- Holds a spray nozzle below a drone's motor and guides its hose. 4,000 a year.
- Heights are measured down from the rod's top end.
- A rubber socket, 14.4 mm bore, is glued round the top 30 mm. It yields when the nozzle catches in the crop.
- The nozzle body starts at 119 mm and has an M14 × 1 internal thread, 14 mm deep. At 133 mm inside it sits a push-in hose fitting, 12 mm across, which must not back out upward.
- A 6 mm hose arrives from the aircraft's side, sloping down, and meets the rod about 50 mm below its top. It must reach that fitting without a kink.
- Allow 20 N sideways at the spray tip, 221 mm down.
- Pesticide, fertiliser and washing.

A tube does both jobs, since the hose can run down inside it. Stock aluminium 6061 tube of 14.287 mm fits the rubber socket and needs only a light cut to take the M14 thread. With a 1.5 mm wall it leaves an 11.3 mm bore for the 6 mm hose.

The rod is sawn to 133 mm, so its lower end lands on the hose fitting. The bore is smaller than the fitting's 12 mm, and the rim holds it down.

The hose enters through a slot in one wall, 7.5 mm wide and 34 mm long, from 37 to 71 mm down. That starts below the rubber, and the length lets the hose come in at a slant.

The slot is the weak spot. Near its upper end the 20 N at the tip bends the rod by 3.6 N m, or about 39 MPa, which 6061 takes easily. The thread, with about 0.7 mm of wall under its root, sees 26 MPa. Anodising protects it from the chemicals.

The model, in OpenSCAD:

```openscad
// Drop rod.

$fn = 96;

ROD_D = 14.287;
ROD_WALL = 1.5;
ROD_L = 133;
ROD_THREAD = 14;
ROD_THREAD_L = 14;
ROD_SLOT_Z = -54;
ROD_SLOT_L = 34;
ROD_SLOT_W = 7.5;

r = ROD_D / 2;
bore = ROD_D / 2 - ROD_WALL;
thread = ROD_THREAD / 2;

module slot(length, width) {
    hull()
        for (side = [-1, 1])
            translate([0, side * (length - width) / 2])
                circle(d = width);
}

difference() {
    rotate_extrude()
        polygon([
            [bore, 0],
            [r, 0],
            [r, ROD_THREAD_L + 2 - ROD_L],
            [thread, ROD_THREAD_L + 2 - ROD_L],
            [thread, 0.6 - ROD_L],
            [thread - 0.6, -ROD_L],
            [bore, -ROD_L]
        ]);

    translate([-ROD_D, 0, ROD_SLOT_Z])
        rotate([90, 0, 90])
            linear_extrude(ROD_D)
                slot(ROD_SLOT_L, ROD_SLOT_W);
}
```
